We need a closure for the open ends of a floor lamp's legs. Each leg is a steel tube, 25.4 × 47.6 mm outside with 2 mm corners and a 1.5 mm wall, lying with its long side upright. Measured from the sawn end, a 4 mm hole in the middle of the underside is centred 6 mm in, and a steel weight inside the tube begins 11 mm in. The closure may add no more than 4 mm to the leg's length.

It meets door frames, shoes and mops, and must not come off when the lamp is dragged by it. It carries no other load. Fitting must take one push, without tools or glue. Four go on each lamp, 80,000 a year.

A push fit with a catch needs a tough, springy plastic, so I mould it in PP. The face matches the tube's outline, is 3 mm thick and has a 1.5 mm chamfer, so it doesn't snag.

The plug goes in 10 mm and stops 1 mm short of the weight. Its first 3 mm are straight and 0.08 mm larger than the bore, which takes out rattle; the rest tapers by 1° to lead in. I hollow it to walls of 1.4 mm at the open end and 1.7 mm at the face, so that they can give and the face doesn't sink, and leave 2 mm of face.

Friction alone could work loose, so a barb 2.4 mm wide and 0.6 mm high snaps into the hole underneath. Its ramp faces inward and its square back faces the tube's mouth. The barb is lower than the tube's wall is thick, so nothing shows outside.

The model, in CadQuery:

```python
"""End cap. Z points out of the leg from its sawn end, and -Y is the leg's underside."""

import cadquery as cq

BAR_W = 25.4
BAR_H = 47.625
BAR_WALL = 1.5
BAR_R = 2
CAP_T, CAP_PLUG, CAP_WALL = 3, 10, 1.5
CAP_PIP = 6
BARB_W = 2.4
BARB_H = 0.6
WALL = 2
DRAFT = 1

plug = (BAR_W - 2 * BAR_WALL + 0.08, BAR_H - 2 * BAR_WALL + 0.08)

cap_outline = cq.Sketch().rect(BAR_W, BAR_H).vertices().fillet(BAR_R).reset()
plug_outline = cq.Sketch().rect(*plug).vertices().fillet(BAR_R - BAR_WALL + 0.04).reset()
pocket_outline = (
    cq.Sketch()
    .rect(plug[0] - 2 * CAP_WALL, plug[1] - 2 * CAP_WALL)
    .vertices()
    .fillet(1.5)
    .reset()
)

cap = (
    cq.Workplane("XY")
    .placeSketch(cap_outline)
    .extrude(CAP_T, taper=DRAFT)
    .faces(">Z")
    .edges()
    .chamfer(1.5)
)
cap = cap.union(cq.Workplane("XY").placeSketch(plug_outline).extrude(-3))
cap = cap.union(
    cq.Workplane("XY", origin=(0, 0, -3))
    .placeSketch(plug_outline)
    .extrude(-(CAP_PLUG - 3), taper=DRAFT)
)
cap = cap.cut(
    cq.Workplane("XY", origin=(0, 0, -CAP_PLUG))
    .placeSketch(pocket_outline)
    .extrude(CAP_PLUG + CAP_T - WALL, taper=DRAFT)
)

barb = (
    cq.Workplane("YZ", origin=(0, -plug[1] / 2, -CAP_PIP))
    .polyline([(0.2, -1.4), (0.2, 1.3), (-BARB_H, 1.3), (-BARB_H, 0.7)])
    .close()
    .extrude(BARB_W / 2, both=True)
)

result = cap.union(barb)
```
